Two rods keep the wafers in a spinning cassette. Please design the rod.

It bridges 167 mm between a front ring and a rear plate, both 8 mm thick with 8.1 mm holes. Its axis runs 79.4 mm from the spin axis, at up to 2,800 rpm. Between ring and plate it carries a loose PFA sleeve, 12.7 mm outside and 8.2 mm inside, of 0.16 kg/m. Above 500 rpm the wafers don't press on it; below, when upside down, they rest on the two sleeves with 7 N in all.

In front, a separate collar 4 mm high will be welded round the rod's end and rest on the ring. Behind the plate there is a closed M8 nut, 9.6 mm deep inside, tightened only lightly. The rod must come out forward to change the sleeve, and has to be held from the front while the nut turns. It lives in deionised water. Quantity: 600 a year.

The rod's own weight is its load. Steel of 8 mm and the sleeve weigh 0.56 kg/m, and at 293 rad/s and 79.4 mm that makes 3.8 N/mm. Treated as simply supported over 167 mm, the rod is bent with 3.8 × 167² / 8 = 13,200 N mm, or about 263 MPa. Annealed 316L yields near 200 MPa, so the rod is cold-drawn bar, ground to 8 mm. Only its ends are machined.

It is 195 mm long: 4 mm in the collar, 183 mm through ring and plate, and 8 mm in the nut, which has room for 9.6. The M8 thread is 10 mm long and so begins 2 mm inside the plate's rear face. The rod bears on the plate with its plain part, and the thread isn't bent. On a bare thread, though, nothing keeps so lightly tightened a nut from working loose on the spinning rotor. The thread therefore has a nylon locking patch (DIN 267-28), within the 8 mm that the nut covers. The first 2.5 mm from the tip stay bare, so that the nut starts easily, and the patch is trimmed flush with the thread's crests, to pass the 8.1 mm holes. It wears whenever the nut comes off, and is renewed once the nut runs on freely.

The front end has a 4 mm hexagon socket to hold it by. Its pilot hole ends 1.5 mm inside the ring, clear of the loaded span. Both ends are chamfered 0.8 mm.

The model, in FreeCAD:

```python
"""Retaining rod. Cold-drawn, ground bar; z = 0 under its head. It lies plain in ring and plate, so that its thread, for a nut behind the plate, is not bent."""

import math

import FreeCAD as App
import Part
from FreeCAD import Vector

ROTOR_T = 8
ROTOR_FRONT, ROTOR_BACK = 30, 205  # depths of the two plates
ROD_D = 8
ROD_HEAD_H = 4
ROTOR_L = ROTOR_BACK + ROTOR_T - ROTOR_FRONT
ROD_L = ROTOR_L + 8
ROD_KEY = 4


def hexagon(flats, z=0):
    r = flats / 2 / math.cos(math.pi / 6)
    points = [
        Vector(r * math.cos(i * math.pi / 3), r * math.sin(i * math.pi / 3), z)
        for i in range(6)
    ]
    return Part.Face(Part.makePolygon(points + points[:1]))


head = Vector(0, 0, -ROD_HEAD_H)

# The thread has a nylon locking patch (DIN 267-28), and is drawn plain
rod = Part.makeCylinder(ROD_D / 2, ROD_HEAD_H + ROD_L, head)
rod = rod.makeChamfer(0.8, [e for e in rod.Edges if isinstance(e.Curve, Part.Circle)])
rod = rod.cut(hexagon(ROD_KEY, -ROD_HEAD_H).extrude(Vector(0, 0, ROD_KEY)))
rod = rod.cut(Part.makeCylinder((ROD_KEY + 0.1) / 2, ROD_KEY + 1.5, head))

result = rod
Part.show(result)
```
